At the bottom of a valve's stuffing box, the lowest V-shaped packing ring needs a firm seat that opens its lips. Heights start at the top of the bronze sleeve flange that closes the box; this flange gives support only between 45.2 and 53.1 mm diameter. The box is 54 mm across and the turning shaft 36. The packing is 36 x 54, with its lips pointing down at 3 mm and the apex of its V 3.5 mm higher, halfway between shaft and wall. Tightening the gland presses with up to about 8 kN. Water at 10 bar can reach the ring, and production takes 600 a year.

The V-ring seals by its lips, so the seat has to push them apart and not just hold them up. I give the ring a ridge with the packing's own slope. Its crest is a 1 mm flat at 6.1 mm, about 0.4 short of the V's apex, so that the flanks touch first.

At its edges the ring is about 3.2 mm high, and it thickens to 6.1 mm over the sleeve flange's inner edge. From there it overhangs 4.3 mm inward: 8 kN over the packing's 1,270 mm² is 6.3 MPa, which bends it at that edge with 3 × 6.3 × (4.3 / 6.1)² = 9 MPa.

It is turned from stainless 304 hollow bar, since water may stand here and rust would spoil the packing. The bore is 36.6 mm and the outside 53.4, so it clears shaft and wall by 0.3 mm and drops in without a fit.

The model, in FreeCAD:

```python
"""Packing seat ring. Its ridge spreads the lowest V-ring."""

import FreeCAD as App
import Part
from FreeCAD import Vector

BOX_D = 54
DRIVE_D = 36
SEAT_RING_T = 3
GLAND_PLAY = 0.3
PACKING_VEE = 3.5


def on_vee(r, z):
    """The point at radius r on a V of the packing whose lips lie at height z."""
    return Vector(r, 0, z + PACKING_VEE * (1 - abs(4 * r - DRIVE_D - BOX_D) / (BOX_D - DRIVE_D)))


inner, outer, middle = DRIVE_D / 2 + GLAND_PLAY, BOX_D / 2 - GLAND_PLAY, (DRIVE_D + BOX_D) / 4
points = [Vector(inner, 0, 0), Vector(outer, 0, 0)]
points += [on_vee(r, SEAT_RING_T) for r in (outer, middle + 0.5, middle - 0.5, inner)]
profile = Part.Face(Part.makePolygon(points + points[:1]))
ring = profile.revolve(Vector(0, 0, 0), Vector(0, 0, 1), 360)

result = ring
Part.show(result)
```
